Inside a transformer case, a ring-shaped coil of about 0.7 kg has to be held without rattling between two plastic shells. This part fills the gap between coil and shell.

- Gap: 5.6 mm at the crown of the coil, give or take 0.5 mm.
- Coil surface: 10.5 mm across, flat for the middle 3.1 mm, then falling away at a radius of 3.7 mm on both sides.
- Free straight length between the shell's ribs: 38 mm.
- Four parts work on each side of the coil.
- It must stay on the coil while the coil is lowered into the case.
- It sees 105 °C for years and must not press hard on the enamelled wire.
- Quantity: 160,000 a year.

Foam suits a gap that varies, because its force changes little with squeeze. At 8 mm thick it is compressed by 30% in the nominal 5.6 mm gap, and by 24 to 36% over the tolerance. Silicone is chosen for the 105 °C.

The outline is 10 x 20 mm. The width covers nearly the whole coil. Near its edges the gap opens to about 8 mm, so the foam settles over the rounded back and presses mainly on the crown. The 20 mm length leaves room to place it by hand between the ribs.

It is cut from self-adhesive sheet with a steel-rule die, which asks only for stock thickness and a plain outline with 1 mm corners. The adhesive holds it during assembly.

The part in OpenSCAD (millimetres):

```openscad
// Pad.

$fn = 96;

pad_w = 10;
pad_l = 20;
pad_t = 8;
pad_r = 1;

module rectangle_rounded(w, l, r) {
    offset(r = r)
        square([w - 2 * r, l - 2 * r], center = true);
}

linear_extrude(height = pad_t)
    rectangle_rounded(pad_w, pad_l, pad_r);
```
